Behind the main roller of a robot vacuum, fine dirt escapes rearward under the roller's guard. I want a lip there that wipes the floor and holds the dirt until the roller and the suction take it.

Measure from the floor and from the roller's axis, which is 19 mm up. The roller is 40 mm across and 150 mm long. The guard offers a flat vertical face 18 mm behind the axis, from 4 to 7 mm above the floor, in an opening 160 mm wide. The robot drives both ways over tiles, short carpet and 8 mm sills, so the lip has to fold and come back. One per robot, 100,000 a year.

The lip has to bend both ways thousands of times, so it is rubber. A plain strip does the job, and it is die-cut from sheet.

It is 150 mm long, like the roller, and 7 mm high. The upper 3 mm are glued to the guard's face, and the lower 4 mm hang free and just touch the floor.

Thickness is the real choice. At the top of the lip the roller's bristles come to 16 mm behind the axis, which leaves 2 mm in front of the guard's face. A 1 mm strip takes half of that and stays clear of the bristles. It is also soft enough: with rubber of about 3 MPa, bending the free edge by 1 mm over the whole length takes 3 x 3 x 12.5 / 64 = 1.8 N. The corners have a 0.5 mm radius.

The model, in CadQuery:

```python
"""Guard lip, drawn lying flat about its middle: its length along x, its height along y with the floor at y = -3.5. The face at z = 1 goes against the guard."""

import cadquery as cq

ROLLER_L = 150
TUNNEL_Z = 7

LIP = (ROLLER_L, TUNNEL_Z, 1)

result = (
    cq.Workplane("XY")
    .box(*LIP, centered=(True, True, False))
    .edges("|Z")
    .fillet(0.5)
)
```
